Each front wheel of a 1:50 truck model is steered by one of these; two per model, 20,000 a year.

Take the datum where the upright steering axis crosses the wheel's axis.
- Above, a 1.5 mm plate with a 2.2 mm hole has its underside at +3.44 mm. Below, a beam with a 2.2 mm hole, 2.5 mm deep, has its top at −3.6 mm. An O-ring for a 2 mm shaft sits in the beam's hole.
- The wheel's hub begins 5.2 mm outboard. Its steel pin has a knurled 1.5 mm tip, 2.5 mm long, to be pressed in up to a 2 mm shoulder.
- A tie rod lies behind the axis. Its 1.3 mm upright peg stands 6 mm back, from a face at −0.9 mm up to +1 mm.
- Steering is 22° each way.
- Load: 2 N of weight, and 3 N knocks on the tyre.
- Left and right should share one tool.

To share a tool, the piece is made the same above and below the wheel's axis. Turned over, the right-hand one becomes the left-hand one, with its arm still pointing back.

It is die-cast zinc, parted through the stub. The body is about 4 mm across and ends in shoulders at ±3.4 mm, which leaves room for paint and a little play between plate and beam. Pivots of 2 mm run on to ±5.9 mm, long enough for the lower bearing and its ring.

A 3.5 mm stub reaches 5.1 mm outboard, 0.1 mm short of the hub. It is drilled 1.45 mm, so the pin's knurls grip; its wall is about 1 mm.

The steering arm is 1.4 mm thick and centred on the axis, so it clears the tie rod's face by 0.2 mm either way up. Its 1.5 mm hole leaves the peg free after painting.

The model, in CadQuery:

```python
"""Knuckle. The same above and below its stub, so that it serves both sides"""

import cadquery as cq

PLAY = 0.2
PIN_TIGHT = 1.45
RING_BORE = 2
FRONT_TRACK = 21.8
KNUCKLE_Y = 15.3
KNUCKLE_HALF = 3.4
KNUCKLE_PIN = RING_BORE
STEER_ARM = 6
TIE_PEG = 1.3
KNUCKLE_REACH = 2.5
FRONT_HUB = (-1.3, 2)

STUB = FRONT_TRACK - KNUCKLE_Y + FRONT_HUB[0] - 0.1

r, end = KNUCKLE_PIN / 2, KNUCKLE_HALF + KNUCKLE_REACH
upper = [(2.1, 0), (2, KNUCKLE_HALF), (r, KNUCKLE_HALF), (r, end - 0.4), (r - 0.25, end), (0, end)]
lower = [(x, -z) for x, z in reversed(upper[1:])]

body = cq.Workplane("XZ").polyline(lower + upper).close().revolve(360, (0, 0, 0), (0, 1, 0))
stub = cq.Workplane("XZ", origin=(0, STUB, 0)).circle(3.5 / 2).extrude(STUB + 2.3)
arm = (
    cq.Workplane("XY")
    .box(STEER_ARM + 1.6, 3, 1.4, centered=(False, True, True))
    .edges("|Z")
    .fillet(1.2)
)
tie_hole = cq.Workplane("XY").center(STEER_ARM, 0).circle((TIE_PEG + PLAY) / 2).extrude(1, both=True)
pin_hole = cq.Workplane("XZ", origin=(0, STUB, 0)).circle(PIN_TIGHT / 2).extrude(STUB + 2.5)

result = body.union(stub).union(arm).cut(tie_hole).cut(pin_hole)
```
